Toy drone motors sit in open pods, and their leads lie in an open channel along an arm. This part closes both and keeps the motor down. We need 400,000 a year, fitted by hand without tools.

Datum: motor axis, x along the arm, z from the floor, in mm.

- Motor: 7 across, top at z 26.2, with a bush 2.5 across and 0.5 high.
- Propeller hub: underside at z 28, turning.
- Pod: 8.8 across, top at z 23.2. Three catches, at 90°, 180° and 270° from the arm, 1.5 wide, 0.4 proud, undersides at z 20.7.
- Arm: 3 wide; its top rises at 15° from z 23.2 at x 5. One catch on each side at x 15.5, 1.5 wide, 0.4 proud, 2.5 below the top.
- Two thin arms: 1 wide, leaving the pod at 120° and 240° from the arm, with tops that rise as the arm's does. The cover must clear them.
- Guard wall: radius 25 to 25.8, with a notch 3.2 wide to be filled up to z 30.8.

The cover has to click on, stay on in a crash and weigh very little. I mould it in polypropylene, which bends without cracking, with walls of 0.8 mm.

A cap sits on the pod and ends at z 27, so 1 mm of air remains under the turning hub. Its 3.2 mm hole clears the motor's bush, and three small windows open the cap's edge over its loops. A tail 3 mm wide follows the arm at 15° and closes the channel. At its end it turns up to z 30.7 and fills the notch in the guard wall.

Five loops snap over the catches, three on the cap and two on the tail. Each has a 1.9 mm gap for the 1.5 mm catch. A cap loop bends 0.3 mm over 2.7 mm, so it strains 1.5 x 0.8 x 0.3 / 2.7² = 5 %. That is acceptable for polypropylene in a snap that is rarely opened.

CAD program (build123d, mm):

```python
"""Motor cover."""

import math
from build123d import *

WALL = 0.8
DUCT_BACK_R = 25.8
DUCT_SEAM = 30.8
STRUT_RISE = 15
STRUT_ROOT = 5
WIDE_STRUT_W = 3
POD_D = 8.8
POD_TOP = 23.2
LUG_DROP = 2.5
CATCH_PLAY = 0.2  # under every barb
CAP_TOP, CAP_HOLE, CAP_WINDOW = 27, 3.2, 2
LOOP_GAP, LOOP_BAR, LOOP_PLAY, TAIL_LOOP_R = 1.9, 0.8, 0.1, 15.5
LOOP_LEAN = 0.07  # the draft over a loop's height
MOTOR_D = 7
MOTOR_TOP = CAP_TOP - WALL
DOWN = (Align.CENTER, Align.CENTER, Align.MAX)


def slope(degrees):
    return math.tan(math.radians(degrees))


def both_sides(half):
    """A whole outline from its right half, which runs from -y to +y."""
    return [*half, *[(-x, y) for x, y in half[::-1] if x]]


def ruled(*wires):
    return Solid.make_loft(list(wires), ruled=True)


def turned(profile):
    """A profile of (radius, height) turned about z."""
    return Solid.revolve(Face(Wire.make_polygon([(r, 0, z) for r, z in profile])), 360, Axis.Z)


def slab(profile, y0, y1):
    """A profile of (x, z) drawn from y0 to y1."""
    return Solid.extrude(Face(Wire.make_polygon([(x, y0, z) for x, z in profile])), (0, y1 - y0, 0))


def post(d, z0, z1, draft=0.8):
    """A round post, d across at its free end z0, that grows toward its root z1."""
    return turned([(0, z0), (d / 2, z0), (d / 2 + abs(z1 - z0) * slope(draft), z1), (0, z1)])


def strut_top(r):
    return POD_TOP + (r - STRUT_ROOT) * slope(STRUT_RISE)


def loop_outline(top):
    """A snap loop seen from outside, as (across, height above its catch's underside)."""
    gap, out = LOOP_GAP / 2, LOOP_GAP / 2 + LOOP_BAR + 2 * LOOP_LEAN
    half = [(out, -CATCH_PLAY - 1), (out - LOOP_LEAN, top), (gap + LOOP_LEAN, top), (gap, -CATCH_PLAY)]
    return both_sides(half)


def tail_loop():
    """A loop beside the wide strut."""
    top, face = LUG_DROP + WALL, WIDE_STRUT_W / 2 + LOOP_PLAY
    side = lambda y: Wire.make_polygon([(TAIL_LOOP_R + u, y - LOOP_LEAN * h / top, strut_top(TAIL_LOOP_R + u) - LUG_DROP + h) for u, h in loop_outline(top)])
    with BuildPart() as loop:
        add(ruled(side(face), side(face + LOOP_BAR)))
        for end in (1, -1):
            a, b = (TAIL_LOOP_R + end * (LOOP_GAP / 2 + LOOP_LEAN + more) for more in (0, LOOP_BAR))
            add(slab([(a, strut_top(a)), (b, strut_top(b)), (b, strut_top(b) + WALL), (a, strut_top(a) + WALL)], 0, face + LOOP_BAR / 2))
    return loop.part


r, half, lug = POD_D / 2, WIDE_STRUT_W / 2, POD_TOP - LUG_DROP
face, bar, end = r + LOOP_PLAY, lug - CATCH_PLAY, DUCT_BACK_R - 0.15
with BuildPart() as loop:
    add(slab([(r - 0.8, POD_TOP), (face - LOOP_LEAN, POD_TOP), (face, bar - 0.7), (face + 0.25, bar - 1), (face + LOOP_BAR, bar - 1),
              (face + LOOP_BAR - LOOP_LEAN, POD_TOP + 0.8), (r - 0.25, CAP_TOP - 0.9), (r - 0.8, CAP_TOP - 0.9)], -r, r))
    add(Pos(0, 0, lug) * Rot(0, 0, -90) * slab(loop_outline(CAP_TOP - 0.8 - lug), 0, 2 * r), mode=Mode.INTERSECT)
with BuildPart() as cover:
    add(post(POD_D - 0.14, CAP_TOP, POD_TOP, 1))
    chamfer(cover.edges().group_by(Axis.Z)[-1], 0.35)
    with PolarLocations(0, 3, 90, 270):
        add(loop.part)
    add(slab([(r - 0.6, POD_TOP), (STRUT_ROOT, POD_TOP), (end, strut_top(end)), (end, DUCT_SEAM - 0.1), (end - WALL, DUCT_SEAM - 0.1),
              (end - WALL, strut_top(end - WALL) + WALL), (STRUT_ROOT, POD_TOP + WALL), (r - 0.6, POD_TOP + WALL)], -half, half))
    add([tail_loop(), tail_loop().mirror(Plane.XZ)])
    bore = MOTOR_D / 2 + 0.05
    add(turned([(0, POD_TOP), (bore + 0.15, POD_TOP), (bore + 0.04, POD_TOP + 0.3), (bore, MOTOR_TOP), (0, MOTOR_TOP)]), mode=Mode.SUBTRACT)
    with Locations((0, 0, CAP_TOP)):
        Hole(CAP_HOLE / 2, 1)
        with PolarLocations(r - 0.55, 3, 90, 270):
            Cylinder(CAP_WINDOW / 2, 2.2, align=DOWN, mode=Mode.SUBTRACT)

result = cover.part
```
